To change the stiffness of a coil spring, a threaded sleeve is screwed along inside it. This ring gear turns the sleeve while the sleeve slides through it.

- The sleeve is 37.6 mm across with two opposite keyways, 5 mm wide, their floors 14.7 mm from the axis. It slides 34 mm.
- A spiral groove of 13.5 mm pitch, 8.2 mm wide at the surface, crosses the two keyways half a pitch apart.
- The driving pinion is steel: 28 teeth, module 0.5, 20 degrees, with its axis 29.5 mm away.
- The gear lies in a room 47 mm across and 5 mm high. The 2.5 mm lid above has a 42 mm bore to run in.
- Torque on the sleeve is up to 1.1 N m, at 90 degrees a second, in short moves.
- Light grease only.
- Required: four a year.

The axis distance settles the teeth: 2 × 29.5 / 0.5 - 28 = 90. Their tips stand at 46 mm, 0.5 mm inside the room's wall. The toothed face is 4.8 mm high, which leaves 0.1 mm above and below.

At 1.1 N m the teeth carry 1.1 / 0.0225 = 49 N, little for brass. Free-cutting brass hobs cleanly and runs well against the steel pinion and in the lid.

A collar of 41.96 mm rises 2.5 mm above the teeth and runs in the lid's bore, so the gear needs no bearing of its own.

Two keys, 4.8 mm wide, reach in to 14.9 mm from the axis. They run the whole 7.3 mm height, and one alone can drive while the groove passes the other. Small 2.5 mm reliefs at the keys' roots clear the corners, so the edges of the sleeve's keyways fit in.

CAD program (CadQuery, mm):

```python
"""Sleeve gear."""

import math
import cadquery as cq

PLAY = 0.04
LID_T = 2.5
SLEEVE_D = 37.6
SLOT_W = 5
SLOT_FLOOR = 14.7
MODULE = 0.5
GEAR_TEETH = 90
BACKLASH = 0.05
FACE = 4.8
GEAR_JOURNAL, GEAR_H = 42, FACE + LID_T  # the gear runs in the lid


def polar(length, angle):
    return length * math.cos(math.radians(angle)), length * math.sin(math.radians(angle))


def spur(teeth):
    """The outline of an involute gear, 20 degrees, with a tooth on x."""
    pitch = MODULE * teeth / 2
    base, root, tip = pitch * math.cos(math.radians(20)), pitch - 1.25 * MODULE, pitch + MODULE
    roll = lambda r: math.tan(a := math.acos(min(base / r, 1))) - a
    half = lambda r: math.degrees((math.pi * MODULE / 2 - BACKLASH) / 2 / pitch + roll(pitch) - roll(r))
    outline = cq.Workplane("XY").moveTo(*polar(root, -half(root)))
    for k in range(teeth):
        rise, fall = ([polar(r, 360 * k / teeth + way * half(r)) for r in (root, pitch, tip)] for way in (-1, 1))
        outline = (
            outline.threePointArc(rise[1], rise[2])
            .lineTo(*fall[2])
            .threePointArc(fall[1], fall[0])
            .lineTo(*polar(root, 360 * (k + 1) / teeth - half(root)))
        )
    return outline.close()


GEAR_BORE, GEAR_KEY, KEY_RELIEF = SLEEVE_D + 0.1, (SLOT_W - 0.2, SLOT_FLOOR + 0.2), (2.5, 3.3, 17.8)  # keys: width and tip; reliefs: diameter and place
KEY_RELIEFS = [(x * KEY_RELIEF[1], y * KEY_RELIEF[2]) for x in (-1, 1) for y in (-1, 1)]


def keyed_bore():
    keys = (
        cq.Workplane("XY")
        .pushPoints([(0, way * (GEAR_KEY[1] + 5)) for way in (-1, 1)])
        .rect(GEAR_KEY[0], 10)
        .extrude(GEAR_H)
    )
    return cq.Workplane("XY").circle(GEAR_BORE / 2).extrude(GEAR_H).cut(keys)


journal = cq.Workplane("XY", origin=(0, 0, FACE)).circle((GEAR_JOURNAL - PLAY) / 2).extrude(LID_T)
reliefs = cq.Workplane("XY").pushPoints(KEY_RELIEFS).circle(KEY_RELIEF[0] / 2).extrude(GEAR_H)

result = spur(GEAR_TEETH).extrude(FACE).union(journal).cut(keyed_bore()).cut(reliefs)
```
